A thin plastic lens foil, bent to a half round, closes the window of an outdoor motion sensor. Rain must not get past its edge, and the foil can't take hard or uneven pressure.

All sizes are about the axis of the bend. The foil is 22.8 mm high with its outer face at 21.8 mm radius. The hood's inner face lies at 22.8 mm radius, and its window is about 17 mm high and reaches 78° to each side of straight ahead. A stiff frame backs the foil's whole border from inside. The lens's working zones cover 14.5 mm of the height and 72° to each side; keep them clear.

The part goes into the hood first, before the foil, with the hood held face down. 100,000 a year.

Soft, even pressure on a 0.5 mm foil means closed-cell EPDM sponge and not solid rubber. The gap between foil and hood is 1 mm, so a 1.5 mm sheet is squeezed by a third.

The shape is a plain rectangular frame, so it is cut flat on a steel-rule die and bent into the hood, with no mould needed. Adhesive on the hood's side holds it there while the foil and its backing frame go in.

It is as high as the foil, 22.8 mm, and wraps 172° round the axis. The band is 3 mm wide all round, enough to cut and handle without tearing. That leaves an opening 16.8 mm high and about 78° to each side, level with the hood's window and clear of the lens's working zones.

The model, in CadQuery:

```python
"""Lens gasket."""

import math
import cadquery as cq

LENS_R = 21.8
LENS_H = 22.8
GASKET_T, GASKET_BAND, GASKET_ARC = 1.5, 3, 172  # squeezed to 1 between lens and hood


def curved(r, t, y0, y1, a0, a1):
    """A piece of a tube of outer radius r, between two heights and two angles from straight ahead (+Z)."""
    return (
        cq.Workplane("XY")
        .moveTo(r - t / 2, (y0 + y1) / 2)
        .rect(t, y1 - y0)
        .revolve(a1 - a0, (0, 0, 0), (0, 1, 0))
        .rotate((0, 0, 0), (0, 1, 0), a0 - 90)
    )


r, half = LENS_R + GASKET_T, LENS_H / 2
window = GASKET_ARC / 2 - math.degrees(GASKET_BAND / (r - GASKET_T / 2))

result = curved(r, GASKET_T, -half, half, -GASKET_ARC / 2, GASKET_ARC / 2).cut(
    curved(r + 1, GASKET_T + 2, GASKET_BAND - half, half - GASKET_BAND, -window, window)
)
```
